Behind a robot's base, under a plastic cover, one part must hold the connectors and support the cover. Positions: x backward from the waist axis, y to the left, z up from the floor.

- Stands on a steel plate, top at z 25.4, with M6 threads at (425, -118), (425, 14), (330, -118), (330, 118) and an earth screw at (328, -72).
- Cables rise through plate openings at x 342 to 414, y -100 to -10, and x 294 to 376, y ±28. Two 16 mm cables with 24 mm plugs run forward along the plate at y ±12.
- Connector faces backward at x about 310, centre z 110: opening 112 x 38, M4 at 130 x 32. Plugging force 150 N.
- Battery above it: two M4, 72 apart, z 152.
- Circuit board: four M3 at 90 x 70, centred on (392, 80).
- Cover: end wall leaning 11° inward from (464, 22), 3 thick, two M4 at y ±90, 52 up the slope. Its top's underside, z 221, needs a prop.
- 120 a year.

One strip of 4.76 mm S235, 260 wide, does all of it with two bends: a foot on the plate, an upright for connector and battery, and a lip that follows the cover's end wall at its 11° lean. It is laser-cut, bent to a 5 mm inner radius, tapped in a jig and zinc-plated. The sheet is thick enough to take the M3 and M4 threads directly, so no nuts are needed behind it.

The foot repeats both cable openings. The front one runs on through the bend into a window 56 wide and up to z 80, so the two thick cables lie flat and their plugs pass.

The upright ends at z 220.4, 0.6 under the cover's top, and props it when someone leans there. Plugging bends it most at its foot, where 204 mm of width remain beside the window: 150 N × 75 mm / 770 mm³ = 15 MPa.

CAD program (CadQuery, mm):

```python
"""Connector bracket. Here x runs forward from the waist axis, so the brief's x values are negative."""

from math import cos, radians, sin, tan
import cadquery as cq

CLEARANCE = {3: 3.4, 4: 4.5, 5: 5.5, 6: 6.6, 8: 9, 10: 11, 12: 13.5, 16: 17.5, 20: 22}


def corners(a, b, centre=(0, 0)):
    return tuple((centre[0] + i * a, centre[1] + j * b) for i in (-1, 1) for j in (-1, 1))


def patch(a0, a1, b0, b1, r):
    """A rectangle between two limits each way, with corners of radius r."""
    return (
        cq.Sketch()
        .push([((a0 + a1) / 2, (b0 + b1) / 2)])
        .rect(abs(a1 - a0), abs(b1 - b0))
        .reset()
        .vertices()
        .fillet(r)
    )


WALL = 3  # of the formed covers
PLATE_T = 25.4
BRACKET_T, BRACKET_BEND_R, BRACKET_W, BRACKET_X, BRACKET_H = 4.76, 5, 130, -305, 195  # its upright props the cover's top
BRACKET_Z = PLATE_T + BRACKET_T
BRACKET_BOLTS = ((-425, -118), (-425, 14), (-330, -118), (-330, 118))
EARTH_BOLT = ((-328, -72),)
HV_GAP = 28
HV_HOLE_X = (-376, -294)
HV_WINDOW_Z = 80
FLOOR_HOLE = (patch(-414, -342, -100, -10, 15), patch(*HV_HOLE_X, -HV_GAP, HV_GAP, 10))  # the supply comes up through the floor
HARNESS_Z = 92
BOX_END = -464
BOX_FOOT = 22
BOX_SLOPE = 11
BOX_FACE = cq.Plane((BOX_END, 0, BOX_FOOT), (0, 1, 0), (cos(radians(BOX_SLOPE)), 0, -sin(radians(BOX_SLOPE))))  # y runs up the end wall, z inward
BOX_SCREWS = ((-90, 52), (90, 52))
BRACKET_LIP = 66  # up the cover's end wall
CONNECTOR_W, CONNECTOR_Z, BATTERY_Z = 55, HARNESS_Z + 18, 152
CONNECTOR_CUT = patch(-CONNECTOR_W - 1, CONNECTOR_W + 1, CONNECTOR_Z - 19, CONNECTOR_Z + 19, 3)  # for a heavy-duty housing of size 24B
CONNECTOR_BOLTS = corners(65, 16, (0, CONNECTOR_Z))
BATTERY_BOLTS = ((-36, BATTERY_Z), (36, BATTERY_Z))
BOARD_AT = (-392, 80)
BOARD_STUDS = corners(45, 35, BOARD_AT)


def heel(depth, z):
    """Where the end wall's surface at a depth from the box face meets a level."""
    return BOX_END + depth / cos(radians(BOX_SLOPE)) + (z - BOX_FOOT) * tan(radians(BOX_SLOPE)), z


lip = BOX_FACE.toWorldCoords((0, BRACKET_LIP, WALL))
lip_inside = BOX_FACE.toWorldCoords((0, BRACKET_LIP, WALL + BRACKET_T))

# Formed sheet: end lip, floor and upright
bracket = (
    cq.Workplane("XZ")
    .polyline([
        (lip.x, lip.z),
        heel(WALL, PLATE_T),
        (BRACKET_X, PLATE_T),
        (BRACKET_X, PLATE_T + BRACKET_H),
        (BRACKET_X - BRACKET_T, PLATE_T + BRACKET_H),
        (BRACKET_X - BRACKET_T, BRACKET_Z),
        heel(WALL + BRACKET_T, BRACKET_Z),
        (lip_inside.x, lip_inside.z),
    ])
    .close()
    .extrude(BRACKET_W, both=True)
)
bracket = bracket.edges("|Y").edges(">>Z[1]").fillet(BRACKET_BEND_R)
bracket = bracket.edges("|Y").edges("<Z").fillet(BRACKET_BEND_R + BRACKET_T)

# Openings
floor = cq.Workplane("XY", origin=(0, 0, PLATE_T))
upright = cq.Workplane("YZ", origin=(BRACKET_X, 0, 0))
for outline in FLOOR_HOLE:
    bracket = bracket.cut(floor.placeSketch(outline).extrude(BRACKET_T))
for outline in (CONNECTOR_CUT, patch(-HV_GAP, HV_GAP, 0, HV_WINDOW_Z, 10)):
    bracket = bracket.cut(upright.placeSketch(outline).extrude(-BRACKET_T - BRACKET_BEND_R))

# Clearance holes and threads
end_wall = cq.Workplane(BOX_FACE).workplane(offset=WALL)
bracket = (
    bracket
    .cut(floor.pushPoints(BRACKET_BOLTS + EARTH_BOLT).circle(CLEARANCE[6] / 2).extrude(BRACKET_T))
    .cut(upright.pushPoints(CONNECTOR_BOLTS + BATTERY_BOLTS).circle(4 / 2).extrude(-BRACKET_T))
    .cut(floor.pushPoints(BOARD_STUDS).circle(3 / 2).extrude(BRACKET_T))
    .cut(end_wall.pushPoints(BOX_SCREWS).circle(4 / 2).extrude(BRACKET_T))
)

result = bracket
```
